This part closes the top of a mobile robot's chassis and carries the cabinet above it. 60 a year.

Datum: the chassis centre, at the level of the bulkhead flanges; x runs along the robot.

- It rests on four flanges, with M6 nuts at x = +-73.8 and +-371, each at y = -130, 0 and 130.
- Four wheel-guide posts end under it at (+-68, +-185.7), each with an M8 thread. A spring round each post pushes up with as much as 470 N.
- Four 50 mm round risers stand on top at (+-320, +-105). They carry about 250 kg and a tilting moment of 230 N m about x.
- A cable loom in a grommet for a 50 mm hole passes at (-230, 70).
- A speaker, 36 mm in x and 60 in y, sits below (-312, 135) and must be heard.
- The end covers leave an opening of 813 x 443 mm; the side covers slide in just under this part.
- Dry indoor use, wiped clean.

A flat plate does all of this: 810 x 440 mm, which leaves 1.5 mm to the end covers. I laser-cut it from 4.76 mm S235, so that steel risers can be welded on and the whole powder coated together.

The risers set the thickness. The worst one carries about 250 x 9.81/4 + 230/0.42 = 1,160 N, with its centre 25 mm from the nearest bulkhead. Over a 100 mm strip that is about 77 MPa.

Twelve countersunk M6 screws hold it to the flanges; the countersinks are 3.4 mm deep and leave 1.3 mm of plate below. Four 9 mm holes let M8 bolts tie it to the posts right where the springs push, so the plate hardly bends there. Twenty-five 8 mm holes at 13 mm pitch, centred at (-296, 168) to clear the riser, let the speaker sound through without a separate grille.

The part in FreeCAD (millimetres):

```python
"""Deck."""

import FreeCAD as App
import Part
from FreeCAD import Vector

PLATE5 = 4.76
INCH = 25.4
CLEAR = {3: 3.4, 4: 4.5, 5: 5.5, 6: 6.6, 8: 9, 10: 11}
SUNK_HEAD = 2.24  # head diameter of an ISO 10642 screw, in thread diameters
BOTH = (-1, 1)
BULKHEAD_X = (95, 345)
DECK_SCREW_IN = 26
DECK_SCREW_Y = (-130, 0, 130)
DECK_LONG, DECK_WIDE = 810, 440
GRILLE_AT, GRILLE_PITCH, GRILLE_HOLE = (-296, 168), 13, 8  # in the deck, over the speaker
LOOM_AT = (-230, 70)
LOOM_HOLE = 50
CARRIER_Y = 173
GUIDE_X = 68
GUIDE_Y = CARRIER_Y + INCH / 2


def grid(long, wide, z=0, x=0, y=0):
    """The four corners of a rectangle."""
    return [(x + i * long / 2, y + j * wide / 2, z) for i in BOTH for j in BOTH]


def holes(shape, d, points, deep):
    """Holes that go down from the points."""
    return shape.cut([Part.makeCylinder(d / 2, deep, Vector(x, y, z - deep)) for x, y, z in points])


def countersunk(shape, d, head, points, deep):
    """Holes with a countersink of 90 degrees."""
    shape = holes(shape, d, points, deep)
    sink = (head - d) / 2
    return shape.cut([Part.makeCone(d / 2, head / 2, sink, Vector(x, y, z - sink)) for x, y, z in points])


def sunk_holes(shape, size, points, deep):
    """Clearance holes for ISO 10642 screws."""
    return countersunk(shape, CLEAR[size], SUNK_HEAD * size, points, deep)


DECK_SCREWS = [(s * x, y, PLATE5) for s in BOTH for x in (BULKHEAD_X[0] + PLATE5 - DECK_SCREW_IN, BULKHEAD_X[1] + DECK_SCREW_IN) for y in DECK_SCREW_Y]

part = Part.makeBox(DECK_LONG, DECK_WIDE, PLATE5, Vector(-DECK_LONG / 2, -DECK_WIDE / 2, 0))
part = part.makeFillet(6, [e for e in part.Edges if e.BoundBox.ZLength > PLATE5 / 2])
part = holes(part, LOOM_HOLE, [(*LOOM_AT, PLATE5)], PLATE5)
grille = [(GRILLE_AT[0] + i * GRILLE_PITCH, GRILLE_AT[1] + j * GRILLE_PITCH, PLATE5) for i in range(-2, 3) for j in range(-2, 3)]
part = holes(part, GRILLE_HOLE, grille, PLATE5)
part = sunk_holes(part, 6, DECK_SCREWS, PLATE5)
part = holes(part, CLEAR[8], grid(2 * GUIDE_X, 2 * GUIDE_Y, PLATE5), PLATE5)

result = part.removeSplitter()
Part.show(result)
```
